Buyers of a small brass lamp want a name on it, so its tapered body carries a blank plate.

- The body is a cone. At the plate's middle, 40 mm above the cone's foot, its outside radius is 23.66 mm, and it shrinks by 0.045 mm for each mm of height.
- Two 1.8 mm rivet holes are ready in the body at that height, 82 degrees apart. The rivets have 2.8 mm heads.
- Between the heads there must be at least 25 x 18 mm free for engraving.
- The plate must lie close on the body, with no sharp corners to catch a cloth.
- Other parts cover the body below 7.5 mm and above 60 mm.
- Same colour as the brass body. 2,000 a year, engraved in small lots before fitting.

Engraving is easiest on flat metal, so the plate is cut flat from 0.5 mm C260 brass sheet and then rolled to the body's cone. A laser cuts outline and holes together, with no die.

Seen from the front it is 37.3 mm wide, and 36.5 mm across its back, as the ends stand square to the curve. It is 23.5 mm high in the middle and 21 mm at the ends, with gently bowed long edges. That keeps it between 28 and 52 mm up the body, well clear of the parts at both ends.

The rivet holes are 82 degrees apart, which is 34 mm round the curve. Less the heads, about 31 x 21 mm is left for the name. Outside each hole 3 mm of metal remains, enough for the rivet and for a smooth edge.

The corners are rounded to 3.5 mm so that a polishing cloth slides over them.

The part in FreeCAD (millimetres):

```python
"""Nameplate. Lies on the bonnet, about +x."""

import math

import FreeCAD as App
import Part
from FreeCAD import Vector

BONNET_D, BONNET_TOP_D, BONNET_H, SHEET_T = 50.9, 45, 66, 0.5
PLATE_W, PLATE_H, PLATE_END_H, PLATE_R = 36.5, 23.5, 21, 3.5
PLATE_Z, PLATE_RIVET_ARC = 40, 82
RIVET_HOLE = 1.8
TAPER = (BONNET_D - BONNET_TOP_D) / 2 / BONNET_H
PLATE_RIVET_TURNS = [side * PLATE_RIVET_ARC / 2 for side in (-1, 1)]


def bonnet_r(z):
    return BONNET_D / 2 - TAPER * z


def arc_points(y, z, radius, start, end, steps):
    angles = [start + (end - start) * i / steps for i in range(steps + 1)]
    return [(y + radius * math.cos(a), z + radius * math.sin(a)) for a in angles]


def plate_outline():
    """The outline of the nameplate's back, as seen from in front."""
    rise = (PLATE_H - PLATE_END_H) / 2
    arc_r = ((PLATE_W / 2) ** 2 + rise**2) / (2 * rise)
    arc_z = PLATE_H / 2 - arc_r
    # the corner's centre, and the angle at which it runs into the long arc
    corner_y = PLATE_W / 2 - PLATE_R
    angle = math.acos(corner_y / (arc_r - PLATE_R))
    corner_z = arc_z + (arc_r - PLATE_R) * math.sin(angle)

    corner = arc_points(corner_y, corner_z, PLATE_R, 0, angle, 20)
    arc = arc_points(0, arc_z, arc_r, angle, math.pi - angle, 60)
    top = corner + arc[1:-1] + [(-y, z) for y, z in reversed(corner)]
    bottom = [(-y, -z) for y, z in top]
    left = [(-PLATE_W / 2, corner_z * (1 - i / 5)) for i in range(11)]
    right = [(-y, -z) for y, z in left]
    return [top, left, bottom, right]


def edge_over_bonnet(points, height):
    """An edge of the outline, raised square to the bonnet's wall."""
    slope = math.atan(TAPER)
    raised = []
    for y, dz in points:
        z = PLATE_Z + dz
        turn = math.asin(y / bonnet_r(z))
        r = bonnet_r(z) + height * math.cos(slope)
        raised.append(
            Vector(r * math.cos(turn), r * math.sin(turn), z + height * math.sin(slope))
        )
    curve = Part.BSplineCurve()
    curve.interpolate(raised)
    return curve.toShape()


# the cone's seam is turned to -x, away from the plate
grow = SHEET_T * math.sqrt(1 + TAPER**2)
inner = Part.makeCone(bonnet_r(0), bonnet_r(BONNET_H), BONNET_H)
outer = Part.makeCone(bonnet_r(0) + grow, bonnet_r(BONNET_H) + grow, BONNET_H)
wall = outer.cut(inner).rotated(Vector(0, 0, 0), Vector(0, 0, 1), 180)

# the plate's rim stands square to the wall and runs past both its sides
rim = Part.makeCompound(
    [
        Part.makeRuledSurface(
            edge_over_bonnet(points, -SHEET_T), edge_over_bonnet(points, 2 * SHEET_T)
        )
        for points in plate_outline()
    ]
)
rim.sewShape()
pieces, _ = wall.generalFuse([rim])
part = min(pieces.Solids, key=lambda solid: solid.Volume)

rivet_hole = Part.makeCylinder(
    RIVET_HOLE / 2,
    6 * SHEET_T,
    Vector(bonnet_r(PLATE_Z) - 3 * SHEET_T, 0, PLATE_Z),
    Vector(1, 0, 0),
)
for turn in PLATE_RIVET_TURNS:
    part = part.cut(rivet_hole.rotated(Vector(0, 0, 0), Vector(0, 0, 1), turn))

result = part
Part.show(result)
```
